A live circuit board lies just above a large steel spring in an actuator. This part keeps them apart electrically, and keeps the spring's coils from climbing into the board. x and y are from the output axis.

- Four M3 standoffs carry it, at (58, 38), (52, -39), (101, 39) and (118, -39). The board is screwed down on top of it.
- The spring fills a circle of 39.3 mm radius about (84.8, -4.4), 0.6 mm below the standoffs' tops. Forward of x = 47, no board lies over it.
- Keep clear of a boss of 5.7 mm radius at (131, 0), of the housing's walls at y = ±45.9, and of a well that comes down where x > 108 and y > 19.
- Thickness: 1 mm at most.
- The supply is 24 V; the material must be flame-retardant. 60,000 a year.

It is a flat insulator with no load but a stray coil, so a film cut on a steel-rule die is enough. Polycarbonate V0 insulates and resists flame, and at 0.5 mm it is stiff enough to lie flat between standoffs and board.

The sheet runs from x = 47 to 124 and to y = ±44. That covers the spring wherever the board lies over it, and leaves about 1.3 mm to the boss and 1.9 mm to the walls. One corner is cut away beyond x = 107 and y = 18, where the well comes down.

Four 3.2 mm holes take the board's own screws, so the sheet needs no fastening. Clamped there, it lies 0.6 mm above the spring, and a coil that rises meets plastic before it can reach the board. The outline's corners are rounded to 1.5 mm, so that the film doesn't tear from them.

CAD program (build123d, mm):

```python
"""Barrier."""

from build123d import *

BOARD_R = 1.5
BARRIER_T = 0.5
SCREW_HOLE = 3.2
MAIN_STANDOFFS = [(58, 38), (52, -39), (101, 39), (118, -39)]
BARRIER_OUTLINE = [(47, -44), (124, -44), (124, 18), (107, 18), (107, 44), (47, 44)]


def board_outline(points):
    with BuildSketch() as outline:
        with BuildLine():
            FilletPolyline(*points, radius=BOARD_R, close=True)
        make_face()
    return outline.sketch


with BuildPart() as barrier:
    with BuildSketch():
        add(board_outline(BARRIER_OUTLINE))
        with Locations(*MAIN_STANDOFFS):
            Circle(SCREW_HOLE / 2, mode=Mode.SUBTRACT)
    extrude(amount=BARRIER_T, dir=(0, 0, 1))

result = barrier.part
```
